Two of these pins end the downward travel of a powered arm support. Each slides in a fixed housing and is sprung into a track in a turning link.

Measure from the link's face. The housing's Ø8 bore opens 0.5 mm behind it and has a flat floor 11 mm behind it. The track is 8.2 mm wide and 5 mm deep; past the stop it goes on only 2 mm deep. A key can push the tip back out of the deep part, for storage, but the pin must never leave the shallow part. The spring is 4.5 mm outside, 19 mm free, and wants about 12.5 mm when the pin is fully in.

At worst the step pushes sideways with 1000 N on the last 3 mm of the tip. Dry, indoors. 8 a year.

Length does the safety work. At 12.5 mm, a pin on the track's floor has its tail 3.5 mm short of the housing's floor. Pushed right back, it clears the 3 mm step but still stands 1.5 mm into the shallow track.

That leaves too little room behind for the spring, so it sits in a Ø5 bore, 9 mm deep, in the tail. The spring is then 12.5 mm long with the pin in.

The bore weakens the section at the housing's mouth. There 1000 N acts about 4 mm out, which bends the Ø8/Ø5 ring with some 95 MPa. Stainless 303 takes that, turns easily and doesn't rust in a dry bore. The outside is 7.96 mm, to slide in the Ø8 bore, with a 0.3 mm lead-in at each end so that the tip finds its track.

The part in OpenSCAD (millimetres):

```openscad
// Latch pin. Its tip is z = 0; the spring sits in its tail.

$fn = 96;

LATCH_D = 8;
LATCH_L = 12.5;
LATCH_HOLE = [5, 9];
RUNNING = 0.04;
LEAD_IN = 0.3;

eps = 0.01;

// A shaft along z, with a lead-in at both ends.
module shaft(d, length, lead = LEAD_IN) {
    r = d / 2;
    rotate_extrude()
        polygon([
            [0, 0],
            [r - lead, 0],
            [r, lead],
            [r, length - lead],
            [r - lead, length],
            [0, length]
        ]);
}

bore = LATCH_HOLE[0];
depth = LATCH_HOLE[1];

difference() {
    shaft(LATCH_D - RUNNING, LATCH_L);
    translate([0, 0, LATCH_L - depth])
        cylinder(d = bore, h = depth + eps);
}
```
